A hand-set slide has a channel body 55 mm wide and 25 mm deep, closed at each end by one of these caps. Take the middle of the channel's back as zero. Two 8 mm guide rods, 13.5 mm to either side and 17 mm up, stand 4 mm out of the body. Between them, also 17 mm up, runs a lead screw in a pressed bush, 9 mm outside, with a flange 12 mm across and 1.5 mm thick on the inner side.

The body has M3 threads at 15 mm each side, 4 mm up, and at 23.6 mm each side, 20 mm up. A knob's washer turns on the outer face. The screw pushes with about 40 N. There are four slides in each carriage, so 1,200 caps a year.

One cap should fit both ends, so it is symmetrical about its middle and follows the body's 55 × 25 mm outline.

It is 8 mm thick. The rod seats are blind and 4.5 mm deep: they take the 4 mm of rod with 0.5 mm to spare, and the 3.5 mm left behind keeps the rods in without any screws of their own. The bush is pressed into a 9 mm through bore. Its flange sinks into a 12.5 mm recess on the inner face, so it takes no stroke from the slide.

The M3 heads go into counterbores 3.2 mm deep, which leaves the outer face flat for the knob's washer. I mill it from 6061, with seats and bore drilled from one side in one clamping, so that rods and screw stay parallel.

The model, in FreeCAD:

```python
"""Slide cap."""

import FreeCAD as App
import Part
from FreeCAD import Vector

CLEARANCE = {3: 3.4, 4: 4.5, 5: 5.5, 6: 6.6, 8: 8.5, 10: 10.5}
COUNTERBORE = {3: 6.0, 4: 8.0, 5: 9.5}
LEAD_IN = 0.4
SLIDE_W = 55
SLIDE_T = 25
CAP_T = 8
SCREW_AXIS = 17
ROD_X = 13.5
ROD_D = 8
ROD_SEAT = 4.5
CAP_SCREWS = [(-15, 4), (15, 4), (-23.6, 20), (23.6, 20)]
THRUST_D, THRUST_FLANGE, THRUST_RECESS = 9, (12, 1.5), 12.5
PZ = Vector(0, 0, 1)
NZ = Vector(0, 0, -1)


def drill(body, points, out, d, depth, mouth=0):
    for p in points:
        body = body.cut(Part.makeCylinder(d / 2, depth, Vector(*p), -out))
        if mouth:
            body = body.cut(Part.makeCone(d / 2 + mouth, d / 2, mouth, Vector(*p), -out))
    return body


def counterbore(body, points, out, m, depth):
    body = drill(body, points, out, CLEARANCE[m], depth)
    return drill(body, points, out, COUNTERBORE[m], m + 0.2)


part = Part.makeBox(SLIDE_W, SLIDE_T, CAP_T, Vector(-SLIDE_W / 2, 0, 0))
part = counterbore(part, [(x, y, CAP_T) for x, y in CAP_SCREWS], PZ, 3, CAP_T)
part = drill(part, [(0, SCREW_AXIS, 0)], NZ, THRUST_RECESS, THRUST_FLANGE[1])
part = drill(part, [(0, SCREW_AXIS, 0)], NZ, THRUST_D, CAP_T)
part = drill(part, [(s * ROD_X, SCREW_AXIS, 0) for s in (-1, 1)], NZ, ROD_D, ROD_SEAT, mouth=LEAD_IN)

result = part
Part.show(result)
```
